- Holds the gearmotor that turns a launcher's lifting screw.
- Datum: the lower edge of a 15 mm square cross bar, at the robot's centreline. The plate fits against the bar's front face.
- The bar takes two M3 screws, 7.5 mm up and 19 mm either side.
- Motor axis: 40 mm up, square to the plate. The motor has a 12 mm locating boss, 1.4 mm high, and two M3 threads 10 mm either side of the axis, 6 mm deep.
- The motor is 28 mm across, 58 mm long and weighs 136 g with its shaft. It hangs in front. Its torque is 0.28 N m, about 0.8 N m if it stalls.
- A flexible coupling joins it to the screw, whose thrust is held elsewhere.
- The launcher's underside passes 62 mm above the datum.
- One a year.

The plate takes only torque and the motor's weight, since the screw's thrust ends in its own bearing. The torque puts 0.28 / 0.02 = 14 N on each motor screw, and about 40 N at a stall. The weight adds 1.33 N × 29 mm = 39 N mm of bending. A flat sheet without folds will do.

It is laser cut from 1.52 mm brass, 84 × 55 mm with 3 mm corner radii. It reaches 15 mm above the motor axis and stays 7 mm under the launcher. A 12.2 mm hole takes the boss and centres the motor, and the flexible coupling takes up what error is left. The sheet is a little thicker than the boss is high, so the boss doesn't stand out behind.

At 84 × 55 × 1.52 mm the brass weighs about 60 g. Aluminium of the same size would weigh a third of that, so this is a place to save mass.

The model, in FreeCAD:

```python
"""Pitch plate. Modelled lying flat from the datum: y is up on the robot, and z points forward from the bar's front face."""

import FreeCAD as App
import Part
from FreeCAD import Vector

LEFT = -1
RIGHT = 1
SIDES = (LEFT, RIGHT)
SHEET = 1.52
EDGE = 0.4  # how far a hole's cutter runs past each face of the sheet
FIT = 0.05
CLEARANCE = {3: 3.4, 4: 4.5, 6: 6.6}
RAIL_Z = 378
TUBE_H = 15  # cross bars
ROD_Z = 403
PITCH_PLATE, PITCH_PLATE_BOLT_X = (84, 55), 19
PITCH_MOTOR_BOLTS = 10
MOTOR_BOSS = (12, 1.4)

PITCH_PLATE_Z = RAIL_Z - TUBE_H
MOTOR_Y = ROD_Z - PITCH_PLATE_Z
BOLT_Y = TUBE_H / 2


def hole(x, y, radius):
    return Part.makeCylinder(radius, SHEET + 2 * EDGE, Vector(x, y, -EDGE))


width, height = PITCH_PLATE
plate = Part.makeBox(width, height, SHEET, Vector(-width / 2, 0, 0))
corners = [e for e in plate.Edges if e.BoundBox.ZLength > SHEET / 2]
plate = plate.makeFillet(3, corners)

holes = [hole(0, MOTOR_Y, MOTOR_BOSS[0] / 2 + 2 * FIT)]
# Clearance holes for the bolts that pass through the piece.
holes += [hole(s * PITCH_PLATE_BOLT_X, BOLT_Y, CLEARANCE[3] / 2) for s in SIDES]
holes += [hole(s * PITCH_MOTOR_BOLTS, MOTOR_Y, CLEARANCE[3] / 2) for s in SIDES]

result = plate.cut(holes)
Part.show(result)
```
